- Foot for the three upright rods that carry the guns of a spray booth. Two booths per machine, so 60 a year.
- Datum: the axis of the case being sprayed, x along its path, y negative toward the guns.
- Rods: 20 mm thick, 209 mm tall, welded on at (25, -228), (-62, -242) and (-130, -228).
- Each rod carries about 1 kg of gun, clamps and bar near its top. The aim must hold when the guns are wiped.
- Below: the booth's floor, a welded stainless sheet only 2 mm thick.
- Limits: an upright lip at y = -258.7, and a hose grommet that begins at x = 106.
- Overspray and solvent washing.

A 20 mm rod welded straight to a 2 mm floor would rock, and 1° of lean moves a jet by 3.5 mm at 200 mm. So the three rods share one stiff foot, which spreads their load over the sheet.

The plate is 215 x 50 x 6 mm. It runs from x = -160 to 55 and from y = -256 to -206. That leaves 2.7 mm to the lip and 51 mm to the hose grommet. The gap at the lip is 6 mm deep and too narrow to weld or wipe, so left open it would collect adhesive and solvent, also under the plate's unwelded edge. It is filled flush with solvent-proof sealant, once both plate and rods are welded: their heat would burn it. The middle rod's edge is 4 mm from the plate's edge, 3.7 mm of it flat, just room for a small weld; the other two have more.

It is stainless 304, like floor and rods, so one filler suits all the welds and nothing needs paint under the solvent. It is laser cut as a plain rectangle. The laser leaves its upper edges sharp, and a hand wipes round them, so they are broken by 0.3 mm before the plate is welded in. There are no holes: a fixture places the rods, and holes would only collect adhesive.

The part in OpenSCAD (millimetres):

```openscad
/* Gun plate. The origin is its corner at x = -160, y = -256 from the case's axis; z = 0 is its underside, on the floor. The gap between its edge at y = 0 and the lip is filled with sealant after welding. */

$fn = 96;

EDGE_BREAK = 0.3;  // on the upper edges, which a hand meets
width = 215;
height = 50;
t = 6;

// A sheet from the origin, with its upper edges chamfered.
module sheet(width, height, t, edge) {
    polyhedron(
        points = [
            [0, 0, 0], [width, 0, 0], [width, height, 0], [0, height, 0],
            [0, 0, t - edge], [width, 0, t - edge], [width, height, t - edge], [0, height, t - edge],
            [edge, edge, t], [width - edge, edge, t], [width - edge, height - edge, t], [edge, height - edge, t]
        ],
        faces = [
            [0, 1, 2, 3],
            [4, 5, 1, 0], [5, 6, 2, 1], [6, 7, 3, 2], [7, 4, 0, 3],
            [8, 9, 5, 4], [9, 10, 6, 5], [10, 11, 7, 6], [11, 8, 4, 7],
            [11, 10, 9, 8]
        ]
    );
}

sheet(width, height, t, EDGE_BREAK);
```
